Operators want a dark field across the robot's nose for their own lettering. It goes on the painted plastic shell, between a light strip and the shoulder.

Heights are from the floor, widths from the centreline. The shell's lower edge is at about 198. The shoulder crease is at 262 in the middle and 267 at 117 out, rounded with a radius of 8. The wheel fenders begin to flare at about 185 out. Between these the skin leans back 13° and also curves back about 11 mm by 114 out.

The piece carries nothing, but it sits at the very front in rain and gets brushed by legs. The shell must not be drilled here, since water would get in. 100 a year.

The skin curves two ways, so a flat plate would stand off at its ends. I offset the piece from the shell's own surface and sinter it in PA12, which needs no tool for that curve. It is then smoothed and painted dark for the lettering.

With no holes allowed, double-sided tape holds it. I leave 0.15 mm for the tape, and the plaque is 1.85 mm thick, so its edge stands only 2 mm off the skin and gives legs little to catch.

The top edge runs from 259 in the middle to 264 at 117 out, just under the shoulder's rounding, so the tape stays on the smooth part. The bottom edge is at 206, clear of the shell's rim. The slanted lower corners are a matter of looks, and all corners have a 3 mm radius.

The part in build123d (millimetres):

```python
"""Plaque."""

import math
from functools import cache
from build123d import *

TAPE = 0.15
WAIST_Z = 215
WAIST_RISE = 5
SHOULDER_Z, SHOULDER_RISE, DECK_Z = 353, 24.5, 359
WAIST = [(0, -218), (71, -215), (158, -198), (218, -156), (233, -58), (238, 60), (243, 189), (241, 318), (211, 435), (109, 505), (0, 520)]
SHOULDER = [(0, -201), (66, -199), (141, -187), (194, -146), (216, -56), (218, 54), (215, 155), (208, 252), (182, 343), (98, 411), (0, 428)]
DECK = [(0, -188), (62, -186), (134, -175), (183, -139), (205, -55), (207, 54), (204, 154), (197, 250), (173, 336), (94, 400), (0, 417)]
TUCK_SHARE = [0, 0, 0, 0, 0, 0, 0.4, 1, 1, 1, 1]  # how much each station takes of the tail's hollow flare
TUCK = [(0, 0), (0.08, 0.15), (0.16, 0.38), (0.27, 0.58), (0.4, 0.7), (0.52, 0.77), (0.64, 0.83), (0.76, 0.885), (0.88, 0.94), (1, 1)]  # share of height, share of lean
PLAQUE = [(117, 264), (99, 219), (79, 206)]  # (x, z)
WAIST_PLANE = Plane((0, 0, WAIST_Z)).rotated((WAIST_RISE, 0, 0))
DECK_PLANE = Plane((0, 0, DECK_Z)).rotated((SHOULDER_RISE, 0, 0))


def height(plane, y):
    return plane.origin.Z - (y - plane.origin.Y) * plane.z_dir.Y / plane.z_dir.Z


def whole(half):
    """An outline from its right half."""
    return [(-x, y) for x, y in half[::-1] if x] + list(half)


def ring(half, level=None):
    """Points of the fair closed curve that a half control polygon steers, from the tail round; level gives z from x and y."""
    poles = [Vector(*p) for p in half[::-1]] + [Vector(-p[0], *p[1:]) for p in half[1:-1]]
    points = []
    for k in range(len(poles)):
        a, b, c, d = (poles[(k + i) % len(poles)] for i in (-1, 0, 1, 2))
        points += [(a + b * 4 + c) / 6, (a + b * 23 + c * 23 + d) / 48]
    return [Vector(p.X, p.Y, level(p.X, p.Y)) for p in points] if level else points


def on_plane(plane, lift=0):
    return lambda x, y: height(plane, y) + lift


def quarters(points):
    """The closed spline through a ring's points, as four edges: left, front, right, rear."""
    count = len(points)
    slope = lambda j: sum(((points[(j + k) % count] - points[j - k]) * -3 * (math.sqrt(3) - 2) ** k for k in range(1, 12)), Vector())
    cuts = [count // 8, 3 * count // 8, 5 * count // 8, 7 * count // 8, 9 * count // 8]
    return [Edge.make_spline([points[j % count] for j in range(a, b + 1)], [slope(a), slope(b % count)], parameters=list(range(a, b + 1)), scale=False) for a, b in zip(cuts, cuts[1:])]


def hull(bands, out, bottom, top):
    """A solid through bands of rings: smooth inside a band, creased between two, and grown by out.
    Each end is (normal, moves): an end that doesn't move stays in its plane."""
    def normal(band, k, j):
        along = band[k][(j + 1) % len(band[k])] - band[k][j - 1]
        if k == 0 and len(band) > 3:
            return (band[1][j] * 18 - band[0][j] * 11 - band[2][j] * 9 + band[3][j] * 2).cross(along).normalized()
        return (band[min(k + 1, len(band) - 1)][j] - band[max(k - 1, 0)][j]).cross(along).normalized()

    def grown(b, k, j):
        own = normal(bands[b], k, j)
        if k == 0:
            other, moves = (normal(bands[b - 1], len(bands[b - 1]) - 1, j), True) if b else bottom
        elif k == len(bands[b]) - 1:
            other, moves = (normal(bands[b + 1], 0, j), True) if b + 1 < len(bands) else top
        else:
            other, moves = own, True
        cos = own.dot(other)
        return bands[b][k][j] + ((own + other) / (1 + cos) if moves else (own - other * cos) / (1 - cos * cos)) * out

    count = len(bands[0][0])
    loops = [[quarters([grown(b, k, j) for j in range(count)]) for k in range(len(band))] for b, band in enumerate(bands)]
    walls = [face for band in loops for face in Shell.make_loft([Wire(loop) for loop in band]).faces()]
    solid = Solid(Shell([Face(Wire(loops[0][0])), *walls, Face(Wire(loops[-1][-1]))]))
    return solid if solid.volume > 0 else Solid(solid.wrapped.Complemented())


def along(points, y0, y1, radius=0):
    """A front-view outline (x, z), drawn along the robot."""
    with BuildPart() as p:
        with BuildSketch(Plane.XZ.offset(-y0)) as s:
            Polygon(*points, align=None)
            if radius:
                fillet(s.vertices(), radius)
        extrude(amount=y1 - y0, dir=(0, 1, 0))
    return p.part


def patch(skin, inner, outer, region):
    """The layer of a skin between two offsets, inside a region."""
    with BuildPart() as p:
        add(region)
        add(skin(outer), mode=Mode.INTERSECT)
        add(skin(inner), mode=Mode.SUBTRACT)
    return p.part


@cache
def body_hull(out=0, drop=6):
    """The silver body without its fenders; it runs on under the waist by drop."""
    waist, shoulder = ring(WAIST, on_plane(WAIST_PLANE, -drop)), ring(SHOULDER, on_plane(DECK_PLANE, SHOULDER_Z - DECK_Z))
    shares = [p.Y for p in ring([(0, s) for s in TUCK_SHARE])]
    wall = [[Vector(a.X + (b.X - a.X) * (f + (g - f) * s), a.Y + (b.Y - a.Y) * (f + (g - f) * s), a.Z + (b.Z - a.Z) * f)
             for a, b, s in zip(waist, shoulder, shares)] for f, g in TUCK]
    with BuildPart() as p:
        add(hull([wall, [shoulder, ring(DECK, on_plane(DECK_PLANE))]], out, (-WAIST_PLANE.z_dir, False), (DECK_PLANE.z_dir, True)))
        fillet([e for e in p.edges() if e.length > 100 and DECK_PLANE.to_local_coords(e @ 0.5).Z > out - 14], 8 + out)  # shoulder and deck edge
    return p.part


with BuildPart() as p:
    add(patch(body_hull, TAPE, 2, along(whole([(0, 259), (60, 260), *PLAQUE]), -260, -150, 3)))

result = p.part
```
